Top and both sides of a 2U battery module, lifted off for wiring. Datum: middle of the front panel's face, case underside; x right, y back, z up, mm.
- The base has sides at x ±220 up to z 13. Its rear wall's outer face is at y 368.8, with M3 threads at (±213, z 21) and (0, z 78.5).
- A frame carries it in front: cheeks with outer faces at x ±218.8, and a flange with its top at z 84.8.
- Rack ears are clamped on its sides by M5 screws into the cheeks at y 30, z 26 and 67.5; 350 N each.
- The front panel ends at y 21.5, but along the top at y 18 for x 4 to 201.5 on each side.
- Rack limits: 88.1 high, under 450 wide.
- Indoors, scratch-resistant, earthed.
- Yearly need: 1,000.

A U of 1.2 mm DC01 closes top and sides in one piece, 440 mm wide with its top at z 86. The sides end at z 14, 1 mm above the base, and turn inwards there so that the long free edges stay straight.

At the front the top folds down into two lips that lie in the panel's recesses and stiffen the edge. At the rear, narrow rims lap over the wall and widen to tabs at the three M3 screws.

The ears clamp the sides against the frame's cheeks, so the load passes through flat, backed sheet. The holes there are 6.5 mm for M5: frame and ears fix the position, and the cover must not fight them.

There are no formed features, so it is laser cut. Rims are folded first, then the two sides. The powder coat leaves the clamped faces and earth points bare.

The part in CadQuery (millimetres):

```python
"""Cover."""

import cadquery as cq

T = 1.2
MID, BEND, ROUND = T / 2, 2 * T, 4  # middle of the sheet, outside radius of a bend, rounded corners of the tabs
CLEAR = {3: 3.6, 4: 4.8, 5: 5.3}  # screw holes, with room for the coat; those in the ears are bare and close
SIDE, HEIGHT, DEPTH = 220, 86, 370
CASE_Y, WALL_Y = 22.5, DEPTH - T  # front edge of the cover, outside of the rear wall
SEAM_Z, SEAM_GAP, RIM = 13, 1, 6.5
VENT_Z = 42
COVER_SCREW_X, COVER_SCREW_Z, COVER_TAB = 213, (21, 78.5), 9.2
FRAME_Y = 38.5
WAIST_X, CENTRE_TAB = 201.5, 8
EAR_SCREW_Y = 30
EAR_HOLES = (24.5, -17)
BATTERY = (94, 151, 65)
PLAY = 0.8
TRAY_L = 2 * BATTERY[1] + 3 * PLAY
TRAY_END = FRAME_Y + TRAY_L + T
BOTH = (-1, 1)
COVER_SCREWS = [(s * COVER_SCREW_X, COVER_SCREW_Z[0]) for s in BOTH] + [(0, COVER_SCREW_Z[1])]
EAR_SCREWS = [(EAR_SCREW_Y, HEIGHT / 2 + z) for z in EAR_HOLES]


def strip(plane, middle, span):
    """Sheet with one square bend: its middle line is drawn in the plane, and it runs over span along the normal."""
    start, corner, end = [cq.Vector(*p) for p in middle]
    a, b = (corner - start).normalized(), (end - corner).normalized()
    outer, inner = corner + (a - b) * MID, corner - (a - b) * MID

    def xy(point):
        return point.x, point.y

    return (
        cq.Workplane(plane)
        .workplane(offset=span[0])
        .moveTo(*xy(start - b * MID))
        .lineTo(*xy(outer - a * BEND))
        .tangentArcPoint(xy(outer + b * BEND), relative=False)
        .lineTo(*xy(end + a * MID))
        .lineTo(*xy(end - a * MID))
        .lineTo(*xy(inner + b * T))
        .tangentArcPoint(xy(inner - a * T), relative=False)
        .lineTo(*xy(start + b * MID))
        .close()
        .extrude(span[1] - span[0])
    )


def tab(point):
    """Square tab on the rear wall, around a screw."""
    return cq.Workplane("XZ", origin=(0, DEPTH, 0)).center(*point).rect(COVER_TAB, COVER_TAB).extrude(T)


x, top, low, rear = SIDE - MID, HEIGHT - MID, SEAM_Z + SEAM_GAP, DEPTH - MID

# the normal of XZ points to the front, so its spans are negative
cover = (
    strip("XZ", [(0, top), (x, top), (x, low + BEND)], (BEND - DEPTH, -CASE_Y))
    .union(strip("XZ", [(x, VENT_Z), (x, low + MID), (SIDE - RIM, low + MID)], (BEND + 2 - WALL_Y, -FRAME_Y - 2)))
    .union(
        strip(
            "YZ",
            [(FRAME_Y, top), (CASE_Y - 1.5 * T, top), (CASE_Y - 1.5 * T, HEIGHT - RIM)],
            (CENTRE_TAB / 2 + 1.5, WAIST_X - 1.5),
        )
    )
    .union(strip("YZ", [(TRAY_END, top), (rear, top), (rear, HEIGHT - RIM)], (0, SIDE - RIM - 0.5)))
    .union(strip("XY", [(x, TRAY_END), (x, rear), (SIDE - RIM, rear)], (low + BEND, HEIGHT - BEND)))
    .union(tab(COVER_SCREWS[1]).edges("|Y and <X").fillet(ROUND))
    .mirror("YZ", union=True)
    .union(tab(COVER_SCREWS[2]).edges("|Y and <Z").fillet(ROUND))
)

cover_holes = (
    cq.Workplane("XZ", origin=(0, WALL_Y, 0))
    .pushPoints(COVER_SCREWS)
    .circle(CLEAR[3] / 2)
    .extrude(2 * T, both=True)
)
ear_holes = (
    cq.Workplane("YZ")
    .pushPoints(EAR_SCREWS)
    .circle((CLEAR[5] + 1.2) / 2)
    .extrude(SIDE + T, both=True)
)

result = cover.cut(cover_holes).cut(ear_holes)
```
